- The fixed half of a prosthetic hand's bending wrist.
- Origin on the bending axis; x to the thumb side, y out of the back, z toward the fingers.
- Hand side: a rotor 31.1 mm wide on a 5 mm axle along x.
- Lock plate, 22.4 wide and 1.5 thick, slides along x on z −19.8. A 3 mm spring pushes it at z −17.9. A 3 mm ball on a 5.3 mm spring checks it at x 13.5, y −8.8. Two windows in it, 9.5 × 12.2, take the lugs, which end its 4.5 mm travel.
- Two lock guides of 1 mm spring steel lie on the top face at z −18.2, from y ±7 outward, under the heads of the M2.5 screws. They hold the plate down, and the rotor's shoulders stop on them.
- Rear: coupling body, oval 46 × 40 with 17 mm corners, face at z −28.5, M2.5 screws at ±8, ±16.6. A 24 mm spigot enters to z −23.3.
- Contact block: face at z −23, M2 screws at −3.5, 3.8 and 3.5, −3.8; 4.2 mm grommet at −4.4, −3.8.
- A 2 mm spring leg enters at 5.5, 8.
- Loads: 152 N across the axle and 3 Nm about z.
- 300 a year.

Axle, slideway and coupling face must agree within hundredths, so the base is milled from 7075-T6 and both lugs are reamed in line.

The body follows the coupling's oval and is 10.3 mm thick. The slideway is 1.6 mm deep for the 1.5 mm plate, with 0.1 mm beside it. Behind, a 25 mm recess takes the spigot and leaves a floor of 3.2 mm.

The lugs stand 31.2 mm apart, 0.05 mm clear of the rotor on each side. Each is 5 mm thick and 12 mm wide. It takes 76 N from the lock and 83 N from the torque, at 19.8 mm height: 3,150 Nmm over 120 mm³, about 26 MPa. The axle's two pins are pressed into 4.98 mm holes.

The ball sits in a blind hole 3.1 mm wide and 7.6 mm deep. The lock spring has a seat 3.5 mm deep in one lug. The contact block's screws are sunk, so that the plate slides over them.

CAD program (CadQuery, mm):

```python
"""Wrist base."""

import cadquery as cq

PRESS = 0.02
SLIDE = 0.1
FREE = 0.3
CLEAR = {2: 2.2, 2.5: 2.7, 3: 3.2, 4: 4.5}
SUNK_HEAD = 2.24
OVAL = (46, 40, 17)
BASE_REAR = -28.5
BASE_RECESS = -23
BASE_FLOOR = -19.8
BASE_TOP = -18.2
SPIGOT = 24
WRIST_BOLTS = [(8, 16.6), (-8, 16.6), (-8, -16.6), (8, -16.6)]
LOCK_COIL = (3, 0.35)
JACK_BOLTS = [(-3.5, 3.8), (3.5, -3.8)]
BUS_HOLE = (-4.4, -3.8)
WIRE_WAY = 4.2
LUG_X = (15.6, 20.6)
LUG_RADIUS = 6
AXLE = 5
LOCK_HALF = 11.2
LOCK_SPRING_SEAT, LOCK_SPRING_Z = 3.5 - LUG_X[1], BASE_FLOOR + 1.9
DETENT_AT = (13.5, -8.8)
DETENT_BALL = 3
DETENT_FLOOR = -27.4
COIL_WIRE = 2
COIL_RADIUS = 8
COIL_END = 5.5
LEG_HOLE = COIL_WIRE + 0.4

base = (
    cq.Workplane("XY", origin=(0, 0, BASE_REAR))
    .rect(OVAL[0], OVAL[1])
    .extrude(BASE_TOP - BASE_REAR)
    .edges("|Z")
    .fillet(OVAL[2])
)
channel = (
    cq.Workplane("XY", origin=(0, 0, BASE_FLOOR))
    .rect(2 * OVAL[0], 2 * (LOCK_HALF + SLIDE))
    .extrude(BASE_TOP - BASE_FLOOR)
)
lug = (
    cq.Workplane("YZ", origin=(LUG_X[0], 0, 0))
    .moveTo(-LUG_RADIUS, BASE_FLOOR)
    .lineTo(-LUG_RADIUS, 0)
    .threePointArc((0, LUG_RADIUS), (LUG_RADIUS, 0))
    .lineTo(LUG_RADIUS, BASE_FLOOR)
    .close()
    .moveTo(0, 0)
    .circle((AXLE - PRESS) / 2)
    .extrude(LUG_X[1] - LUG_X[0])
)
spigot = (
    cq.Workplane("XY", origin=(0, 0, BASE_REAR))
    .circle((SPIGOT + 1) / 2)
    .extrude(BASE_RECESS - BASE_REAR)
)
lock_spring = (
    cq.Workplane("YZ", origin=(-LUG_X[1], 0, LOCK_SPRING_Z))
    .circle((LOCK_COIL[0] + FREE) / 2)
    .extrude(LOCK_SPRING_SEAT + LUG_X[1])
)

result = (
    base.cut(channel)
    .union(lug)
    .union(lug.mirror("YZ"))
    .cut(spigot)
    .cut(lock_spring)
    .copyWorkplane(cq.Workplane("XY", origin=(0, 0, BASE_TOP)))
    .pushPoints([BUS_HOLE])
    .hole(WIRE_WAY)
    .pushPoints([(COIL_END, COIL_RADIUS)])
    .hole(LEG_HOLE)
    .pushPoints([DETENT_AT])
    .hole(DETENT_BALL + SLIDE, BASE_TOP - DETENT_FLOOR)
    .pushPoints(WRIST_BOLTS)
    .hole(CLEAR[2.5])
    .copyWorkplane(cq.Workplane("XY", origin=(0, 0, BASE_FLOOR)))
    .pushPoints(JACK_BOLTS)
    .cskHole(CLEAR[2], SUNK_HEAD * 2, 90)
)
```
